Once the wires are punched down, something has to cover them, keep them seated and still let the installer check the colours. He also wants a place to tie the cable. It comes off by hand for re-wiring.

Datum: centre of the jack's rear rim, z rearward. It goes over two rows of towers with outer faces at y = ±8.6; the towers at x = ±3.9 reach z = 11.5, the others 10.5. Wire slots 0.7 wide lie at x = ±1.95 and ±5.85, floors at z = 5.5, and wires 1.0 thick leave outward through them. Above z = 9 the slots flare: their sides stand 0.85 from the slot's centre at z = 10.5 on the low towers, and 1.7 at z = 11.5 on the high ones. Under each slot a buttress stands out to y = ±9.5. At the towers' foot a band, up to z = 3.3, stands out to y = ±9.8. Blades fill y = ±5.2 to ±7.5 up to z = 9.

Grooves to hold by: 1.2 wide, 0.5 deep, z 3.3 to 8.4, at x = −3.9 on the +y side and x = 3.9 on the −y side. The 6 mm cable leaves along z. Stay within 18.5 wide in x and z = 21. V-0, 2,000,000 a year.

Seeing the colours settles the material: clear PC V0, moulded in a polished tool with walls of 1.05.

Two skirts reach down outside the towers, notched for the wires and buttresses. Each has one nub, ramped on both sides, that snaps into its groove, so the cap pushes on and pulls off by hand. A window in the roof above each nub lets a pin form its top, which saves a slide.

Over every slot hangs a forked pusher 0.5 thick, to enter the 0.7 slot. Its outer leg ends at z = 6.5 and comes down on a seated wire. The inner leg is free on its sides, and so thin a wall fills only a short way, so it projects just 0.3.

A 6.2 notch open at one end lets the cap slip round the cable. At the notch's closed end a curved post 3.4 high, with a 1 mm lip, takes the cable tie. It steadies the cable but won't hold a hard pull.

The model, in FreeCAD:

```python
"""Dust cap."""

import math
import FreeCAD as App
import Part
from FreeCAD import Vector

DRAFT = 0.5
SLOPE = math.tan(math.radians(DRAFT))
SIDES = (1, -1)
PLAY = 0.1
TAB_CHAMFER = 0.25
BLADE_PITCH = 3.9
ROW_Y = 6.3
SLOTS_X = [(i - 1.5) * BLADE_PITCH for i in range(4)]
TOWER_H = 10.5
SLOT_Z = 5.5
CAP_W, CAP_D, CAP_T, CAP_Z, CAP_TOP, CAP_CHAMFER = 16.2, 19.5, 1.05, 4, 12.65, 0.5  # walls over 1 thick
WIRE_NOTCH_W, WIRE_NOTCH_R, WIRE_NOTCH_Z, SKIRT_R = 1.8, 0.5, 7.1, 0.5
PUSHER_T, PUSHER_Y, FORK_Y, FORK_Z = 0.5, 3.85, (5.2, 7.9), 10
PUSHER_Z = SLOT_Z + 1  # behind the skirt, each fork's outer leg comes down on a seated wire of 1.0
INNER_LEG = 0.3  # the free inner leg is no longer than so thin a wall fills
WEDGE_W = 2.2
WEDGE_Z = 9.1
NUB_W, NUB_H, NUB_WINDOW = 1, 0.5, (1.2, 1)
NUB_Z = (6.6, 7.7, 8, 8.55)  # ramped on both sides: the cap pushes on and pulls off
CABLE_D, CABLE_X, POST_W, POST_H, POST_FOOT, LIP_W, LIP_T = 6.2, 0.8, 5.4, 3.4, 0.5, 1, 0.7


def span(width, centre=0):
    return centre - width / 2, centre + width / 2


def times(s, values):
    return [s * v for v in values]


def slab(x, y, z, slope=SLOPE):
    """A block between two x, two y and two z; with the draft it narrows from the first z to the second."""
    a, b, height = abs(x[1] - x[0]) / 2, abs(y[1] - y[0]) / 2, abs(z[1] - z[0])
    inset = slope * height
    block = Part.makeWedge(-a, 0, -b, inset - b, inset - a, a, height, b, b - inset, a - inset)
    block.rotate(Vector(0, 0, 0), Vector(1, 0, 0), 90 if z[1] > z[0] else -90)
    return block.translated(Vector(sum(x) / 2, sum(y) / 2, z[0]))


def across(points, x):
    """A side outline (y, z), extruded between two x."""
    corners = [Vector(x[0], u, v) for u, v in points]
    return Part.Face(Part.makePolygon(corners + corners[:1])).extrude(Vector(x[1] - x[0], 0, 0))


def along(points, y):
    """A front outline (x, z), extruded between two y."""
    corners = [Vector(u, y[0], v) for u, v in points]
    return Part.Face(Part.makePolygon(corners + corners[:1])).extrude(Vector(0, y[1] - y[0], 0))


def arched(points, direction):
    """An outline with an arc through its first three points, extruded."""
    arc = Part.Arc(*points[:3]).toShape()
    sides = Part.makePolygon(points[2:] + points[:1])
    return Part.Face(Part.Wire([arc] + sides.Edges)).extrude(direction)


def half_cone(bottom, top, z):
    """The +x half of a cone about the end of the cable's notch, from two radii and two z."""
    cone = Part.makeCone(bottom, top, z[1] - z[0], Vector(CABLE_X, 0, z[0]), Vector(0, 0, 1), 180)
    return cone.rotated(Vector(CABLE_X, 0, 0), Vector(0, 0, 1), -90)


def mirrored(half, centre=0):
    """The whole of a symmetric outline."""
    return [(centre + u, v) for u, v in half] + [(centre - u, v) for u, v in half[::-1] if u]


def top_edges(shape):
    return max(shape.Faces, key=lambda face: face.CenterOfMass.z).Edges


roof, skirt = CAP_TOP - CAP_T, CAP_D / 2 - CAP_T
cap = slab(span(CAP_W), span(CAP_D), (CAP_Z, CAP_TOP))
cap = cap.makeChamfer(CAP_CHAMFER, top_edges(cap))
# Open at both ends below two lips, which rest on the end towers
cap = cap.cut(slab(span(2 * CAP_W), span(2 * skirt), (CAP_Z, TOWER_H)))
cap = cap.cut(slab(span(CAP_W - 2 * CAP_T), span(2 * (skirt - SLOPE * (TOWER_H - CAP_Z))), (TOWER_H, roof)))

# Wire notches in the skirts
outline = mirrored([(WIRE_NOTCH_W, CAP_Z - CAP_T), (WIRE_NOTCH_W, CAP_Z), (WIRE_NOTCH_W / 2, CAP_Z), (WIRE_NOTCH_R + PLAY / 2, WIRE_NOTCH_Z)])
notch = along(outline, (-CAP_D, CAP_D))
for radius, z in ((WIRE_NOTCH_R, WIRE_NOTCH_Z), (SKIRT_R, CAP_Z)):
    edges = []
    for edge in notch.Edges:
        middle = edge.CenterOfMass
        if abs(middle.x) < WIRE_NOTCH_W / 2 + PLAY and abs(middle.y) < PLAY and abs(middle.z - z) < PLAY:
            edges.append(edge)
    notch = notch.makeFillet(radius, edges)
for x in SLOTS_X:
    cap = cap.cut(notch.translated(Vector(x, 0, 0)))

# A window in the cap's top over each nub
for s in SIDES:
    back = skirt + PLAY / 2
    cap = cap.cut(slab(span(NUB_WINDOW[0], s * BLADE_PITCH), (-s * back, -s * (back - NUB_WINDOW[1])), (CAP_TOP, NUB_Z[2])))

for s in SIDES:
    # Forked pushers straddle the blades and hold the wires down in the slots
    for x in SLOTS_X:
        for y, tip in (((PUSHER_Y, ROW_Y), WEDGE_Z - INNER_LEG), ((ROW_Y, skirt), PUSHER_Z)):
            cap = cap.fuse(along(mirrored([(PUSHER_T / 2, tip), (PUSHER_T / 2, WEDGE_Z), (WEDGE_W / 2, roof)], x), times(s, y)))
    inner, outer = times(s, FORK_Y)
    spring = FORK_Z - (FORK_Y[1] - FORK_Y[0]) / 2
    fork = [(inner, spring), ((inner + outer) / 2, FORK_Z), (outer, spring), (outer, CAP_Z), (inner, CAP_Z)]
    cap = cap.cut(arched([Vector(-CAP_W, y, z) for y, z in fork], Vector(2 * CAP_W, 0, 0)))
    # A nub snaps into the tower's groove
    root, crest = s * (skirt + PLAY / 2), s * (skirt - NUB_H)
    cap = cap.fuse(across(list(zip((root, crest, crest, root), NUB_Z)), span(NUB_W, -s * BLADE_PITCH)))
cap = cap.removeSplitter()

# Cable-tie post with its lip, at the end of the cable's notch
radius = CABLE_D / 2 + CAP_T
foot_z = (CAP_TOP, CAP_TOP + POST_FOOT)
foot = slab((CABLE_X, CABLE_X + 2 * radius), span(POST_W + 2 * POST_FOOT), foot_z, 1)
cap = cap.fuse(foot.common(half_cone(radius + POST_FOOT, radius, foot_z)))
for z, height, reach in ((CAP_TOP, POST_H - LIP_T, radius), (CAP_TOP + POST_H - LIP_T, LIP_T, radius + LIP_W)):
    corner = math.sqrt(reach**2 - (POST_W / 2) ** 2)
    post = [(corner, -POST_W / 2), (reach, 0), (corner, POST_W / 2), (0, POST_W / 2), (0, -POST_W / 2)]
    cap = cap.fuse(arched([Vector(CABLE_X + x, y, z) for x, y in post], Vector(0, 0, height)))
cap = cap.removeSplitter()
cap = cap.makeChamfer(TAB_CHAMFER, top_edges(cap))
top = CAP_TOP + POST_H
narrow = CABLE_D / 2 - SLOPE * (top - TOWER_H)
cable = across(mirrored([(CABLE_D / 2, top), (narrow, TOWER_H)]), (-CAP_W, CABLE_X))
cable = cable.fuse(half_cone(narrow, CABLE_D / 2, (TOWER_H, top)))
cap = cap.cut(cable)

result = cap.removeSplitter()
Part.show(result)
```
